In an underwater gripper this rod links a drive nut to the pin that works both jaws, sliding 13 mm forward to open them; 150 a year. Measured back from the 4 mm jaw pin with the jaws shut, it passes an 8.1 mm bore from 11.5 to 39.5 mm with two 8 × 1.5 mm O-rings (7.5 mm inside when fitted), meets a 2 mm buffer washer at 52.5 mm that stops the opening stroke, and joins the M6 × 1 nut at 97.5 mm. At the pin it works in a 3.4 mm gap between the jaws' forks; the drive pulls with 550 N, sea pressure adds 176 N, and its front end is always in sea water.

Running through O-rings in salt water calls for 316 stainless, turned between chuck and centre.

The sealed length is 8 mm in diameter. Behind it an 11 mm collar starts at 54.5 mm and carries the buffer washer; its rear shoulder meets the nut, and an 8 mm long M6 end screws in, of which 2 mm is relief groove and 6 mm thread.

The front end is 7 mm in diameter, so it enters the O-rings without touching them. A 14° cone behind it then opens them to 8 mm. The cone lies 8 to 10 mm behind the pin and stays ahead of the seals throughout the stroke.

Two flats leave a 3.2 mm tongue for the forks' gap, reamed 3.98 mm so that the pin presses in. This is the weakest place: 8.9 mm² remains beside the hole, and 726 N gives 82 MPa, well under the yield of 316.

The part in build123d (millimetres):

```python
"""Push rod. z runs forward along its axis; the jaw pin, from which the brief measures back, lies at z = -6.5."""

import math
from collections import namedtuple
from functools import cache
from build123d import *

BARREL_FRONT = -26
COLLAR_FRONT = -132
COLLAR_BACK = -135
ROD_D = 8
STROKE = 13
DRIVE_Z = -149
BUFFER_T = 2
SIDES = (-1, 1)
ON_BASE = (Align.CENTER, Align.CENTER, Align.MIN)
Bore = namedtuple("Bore", "at along d depth tap tap_depth pitch sink ream", defaults=(0, 0, 0, 0, False))


def plain(at, along, d, depth, ream=False):
    return Bore(at, along, d, depth, ream=ream)


def drill(bores):
    """Cuts the holes from the part that is being built; threads are plain, at the major diameter."""
    tools = []
    for b in bores:
        mouth = b.sink or b.tap or b.d
        step = [(b.d / 2, (b.sink - b.d) / 2)] if b.sink else [(b.tap / 2, b.tap_depth), (b.d / 2, b.tap_depth)] if 0 < b.tap_depth < b.depth else []
        last = b.d if step else mouth
        points = [(0, -0.6), (mouth / 2, -0.6), *([(mouth / 2, 0)] if b.sink else []), *step, (last / 2, b.depth), (0, b.depth)]
        tools.append(Solid.revolve(Face(Wire.make_polygon([(r, 0, z) for r, z in points])), 360, Axis.Z).moved(Plane(b.at, z_dir=b.along).location))
    add(tools, mode=Mode.SUBTRACT)


Turned = namedtuple("Turned", "outer inner grooves", defaults=((), ()))  # (d, z) with z rising; grooves: (z, width, root d)


def stepped(z, *steps, bore=False, edge=0.4):
    """Profile from z on, by steps (d, to z) or cones (d, d, to z); corners that stand out are chamfered by edge."""
    corners = []
    for step in steps:
        corners += [p for p in ((step[0], z), (step[-2], step[-1])) if p not in corners[-1:]]
        z = step[-1]
    out, inward = [], 1 if bore else -1
    for k, (d, z) in enumerate(corners):
        for other, way in ((k - 1, 1), (k + 1, -1)):
            is_end = not 0 <= other < len(corners)
            rise = 99 if is_end else (corners[other][0] - d) * inward / 2 * (corners[other][1] == z)
            if rise > 0 and d and corners[k + way][0] == d:
                size = min(edge, rise)
                out += [(d + 2 * inward * size, z), (d, z + way * size)][::way]
                break
        else:
            out.append((d, z))
    return [p for k, p in enumerate(out) if not k or math.dist(p, out[k - 1]) > 1e-6]


def turn(shape):
    """Adds the turned shape about z to the part that is being built."""
    inner = list(shape.inner)
    ends = [(0, shape.outer[-1][1]), (0, shape.outer[0][1])]
    tool = lambda points: Face(Wire.make_polygon([(d / 2, 0, z) for d, z in points]))
    section = tool([*shape.outer, *ends])
    if inner:
        section = section.cut(tool([*inner, (0, inner[-1][1]), (0, inner[0][1])]))
    for z, width, root in shape.grooves:
        outside = is_outside(shape, z + width / 2, root)
        mouth = diameter_at(shape.outer, z + width / 2) + 2 if outside else diameter_at(inner, z + width / 2) - 2
        section = section.cut(tool([(root, z), (mouth, z), (mouth, z + width), (root, z + width)]))
    revolve(section.faces(), Axis.Z)


def diameter_at(profile, z):
    return next((a + (b - a) * (z - u) / (v - u) for (a, u), (b, v) in zip(profile, profile[1:]) if u <= z < v), 0)


def is_outside(shape, z, root):
    """A groove belongs to the face that is nearer to its root."""
    bore = diameter_at(shape.inner, z)
    return not bore or diameter_at(shape.outer, z) - root <= root - bore


MOUNT_FRONT = COLLAR_FRONT + COLLAR_BACK - DRIVE_Z
NOSE_BACK = BARREL_FRONT - 20
ROD_BACK = MOUNT_FRONT + 14
ROD_COLLAR = NOSE_BACK - STROKE - BUFFER_T
CROSS_PIN_Z, TONGUE_T, TONGUE_BACK = -STROKE / 2, 3.2, 7.5
ROD_TIP_D, ROD_CONE_Z = 7, CROSS_PIN_Z - TONGUE_BACK - 0.5  # the tongue passes the O-rings without touching; a cone of 14 degrees behind it opens them
PUSH_ROD = Turned(stepped(ROD_BACK - 8, (6, ROD_BACK), (11, ROD_COLLAR), (ROD_D, ROD_CONE_Z - 2), (ROD_D, ROD_TIP_D, ROD_CONE_Z), (ROD_TIP_D, CROSS_PIN_Z + 5)), (), [(ROD_BACK - 2, 2, 4.6)])
PUSH_ROD_HOLES = [plain((0, TONGUE_T / 2, CROSS_PIN_Z), (0, -1, 0), 3.98, TONGUE_T, ream=True)]


@cache
def make_push_rod():
    with BuildPart() as rod:
        turn(PUSH_ROD)
        with Locations(*((0, side * (TONGUE_T + ROD_D) / 2, CROSS_PIN_Z - TONGUE_BACK) for side in SIDES)):
            Box(2 * ROD_D, ROD_D, 2 * TONGUE_BACK, align=ON_BASE, mode=Mode.SUBTRACT)
        drill(PUSH_ROD_HOLES)
    return rod.part


result = make_push_rod()
```
